Each suction cup of a sheet lifter hangs from a 24 mm ball on the end of a stem, and this cap holds the ball in the cup's plate. The plate has an M30 × 1.5 male boss, 15 mm high; the ball's centre is 14 mm above the boss's foot. The stem's neck is 12 mm thick and must tilt 12° each way. A spring of 22.4 mm outside and 18 mm inside diameter rests on the cap, 25 mm above the boss's foot, and pushes it down. The cup can pull with at most 1 kN. A valve beside the boss leaves a radius of 22 mm free; it can be unscrewed from its adaptor, which ends 18 mm above the boss's foot. It must be possible to unscrew the cap with a spanner, and oil from the sheets gets everywhere. With eight in a lifter, 1,200 are needed a year.

At 1,200 a year this is a lathe part, so I use free-cutting 11SMnPb30, zinc plated against oil and damp. It is 36 mm across and 25 mm high, which puts the spring's seat at the right level.

A cone of 35° half angle holds the ball on a circle of about 19.7 mm. It needs no spherical tool, and it centres the ball whatever the small errors in height.

The mouth is 17 mm. At 12° the neck's edge reaches 8.47 mm from the axis at the cap's top, just inside the 8.5 mm radius. A wider mouth would leave less seat for the 18 mm bore of the spring.

The M30 × 1.5 thread is 15 mm deep, with relief to 19 mm. Two flats, 32 mm across, take a spanner on the top 7 mm. They leave only 1 mm of wall where they overlap the relief, over 1 mm of height. The spanner's head is over 60 mm wide and can't turn beside the valve, so the valve comes off first. The flats start 18 mm up, level with the adaptor's top, so the spanner then passes over it.

Nothing in the cap's shape keeps it from working loose, and a loose cap would drop the cup. Its thread is therefore cleaned of oil and set with a removable threadlocker, which a spanner can still break.

CAD program (OpenSCAD, mm):

```openscad
// Ball cap. The cup hangs on the stem's ball by this cone.

$fn = 96;
eps = 0.01;

CUP_PLATE_T = 16;
SOCKET_THREAD = 30;
SOCKET_H = 15;
STEM_BALL_D = 24;
STEM_BALL_Z = 30;
BALL_CAP_D = 36;
BALL_CAP_AF = 32;
BALL_CAP_H = 25;
BALL_CAP_MOUTH = 17;
BALL_CAP_CONE = 35;
BALL_CAP_FLAT = 7;
BALL_CAP_CHAMFER = 1;

BALL_CAP_ROOM = SOCKET_H + 4;
BALL_CAP_APEX = STEM_BALL_Z - CUP_PLATE_T + STEM_BALL_D / 2 / sin(BALL_CAP_CONE);
// (radius, z) points
BALL_CAP_SEAT = [
    [(BALL_CAP_APEX - BALL_CAP_ROOM) * tan(BALL_CAP_CONE), BALL_CAP_ROOM],
    [BALL_CAP_MOUTH / 2, BALL_CAP_APEX - BALL_CAP_MOUTH / 2 / tan(BALL_CAP_CONE)],
    [BALL_CAP_MOUTH / 2, BALL_CAP_H]
];

module wall() {
    rotate_extrude()
        polygon([
            [SOCKET_THREAD / 2, 0],
            [SOCKET_THREAD / 2, BALL_CAP_ROOM],
            each BALL_CAP_SEAT,
            [BALL_CAP_D / 2 - BALL_CAP_CHAMFER, BALL_CAP_H],
            [BALL_CAP_D / 2, BALL_CAP_H - BALL_CAP_CHAMFER],
            [BALL_CAP_D / 2, 0]
        ]);
}

module ball_cap() {
    difference() {
        wall();
        // wrench flats
        for (side = [1, -1])
            translate([side * (BALL_CAP_AF + BALL_CAP_D) / 2, 0, BALL_CAP_H - BALL_CAP_FLAT])
                translate([-BALL_CAP_D / 2, -BALL_CAP_D / 2, 0])
                    cube([BALL_CAP_D, BALL_CAP_D, BALL_CAP_FLAT + eps]);
    }
}

ball_cap();
```
